Please design the cover for an electrical box on a field rover. The box holds motor amplifiers and has to keep out dust and splashed mud to IP54.

It is a painted steel trough, 296 mm wide and 400 mm long outside, open at the top. Take the middle of its rim plane as datum. The rim is 2 mm thick. A strip of foam, 12 mm wide and 3 mm thick, is stuck inside the cover and seals when the rim squeezes it to 2 mm. The long sides have M4 threads 13 mm below the rim, 170 mm either side of the middle; the screws go in from the side.

Steel tubes stand 155 mm from the middle on both sides, and two steel plates cross 21 mm above the rim. The cover sees only its own weight at 3 g and the foam's push. It comes off for service, once the box has been drawn out. Ten a year.

An overlapping lid sheds water past the joint, so I fold a shallow tray from 2 mm DC01 sheet, the plain steel that suits a painted box.

The flanges are 26 mm deep. That takes them past the screws, which sit 17 mm below the lid's top, with almost 7 mm of sheet left under the holes. Four 4.5 mm holes fix the lid's height, and the underside then lies 2 mm above the rim, which is the foam's squeezed thickness.

The fit is 0.5 mm on all four sides. A gap of 0.1 mm would be too tight: paint of 0.06 to 0.08 mm on both lid and box takes 0.12 to 0.16 mm a side, before any bending error. The 0.5 mm leaves at least 0.34 mm for such errors, and on the long sides the screws pull the flange against the box. At 150.5 mm from the middle the flanges clear the tubes by 4.5 mm, enough for low screw heads.

The flanges meet at the corners, which are TIG-welded shut and ground flush outside before painting. Flanges that stop short would be simpler, but the 5 mm square notches that this leaves go through the top as well. They would bare 2.5 by 2.5 mm of the box's corner and reach 0.5 by 0.5 mm past the inside of its walls, so nothing would press the foam there and the lid would miss IP54. With closed corners the top presses the foam all the way round, and the foam is the seal.

The part in OpenSCAD (millimetres):

```openscad
// Axle box lid. The origin is the middle of its top face, 4 mm above the box's rim; z points up.

$fn = 96;
eps = 0.01;

BOX_T = 2;
LID_DEPTH = 26;
LID_GAP = 0.5;  // the gap takes the paint on lid and box, and bending errors
LID_SCREW_DROP = 17;
AXLE_BOX = [296, 400, 170];

// An upright rectangle, centred on x, with its two top corners rounded.
module bend_profile(width, z0, z1, r) {
    hull() {
        translate([-width / 2, z0])
            square([width, z1 - r - z0]);
        for (side = [-1, 1])
            translate([side * (width / 2 - r), z1 - r])
                circle(r);
    }
}

// A block with its four top edges rounded and mitred at the corners.
module bent_pad(length, width, z0, z1, r) {
    intersection() {
        rotate([90, 0, 0])
            linear_extrude(width + 2 * eps, center = true)
                bend_profile(length, z0, z1, r);
        rotate([90, 0, 90])
            linear_extrude(length + 2 * eps, center = true)
                bend_profile(width, z0, z1, r);
    }
}

// y and z, on both sides.
function lid_screws(size) =
    [for (side = [-1, 1]) [side * (size[1] / 2 - 30), size[2] - LID_SCREW_DROP]];

// A folded tray, drawn with its four corners welded shut and ground flush.
module box_lid(size) {
    x = size[0] / 2 + LID_GAP + BOX_T;
    y = size[1] / 2 + LID_GAP + BOX_T;
    top = size[2];

    difference() {
        bent_pad(2 * x, 2 * y, -LID_DEPTH, 0, 2 * BOX_T);  // the bends' outside
        bent_pad(2 * (x - BOX_T), 2 * (y - BOX_T), -LID_DEPTH - eps, -BOX_T, BOX_T);  // and inside
        for (p = lid_screws(size))
            translate([0, p[0], p[1] - top])
                rotate([0, 90, 0])
                    cylinder(d = 4.5, h = 2 * (x + eps), center = true);
    }
}

box_lid(AXLE_BOX);
```
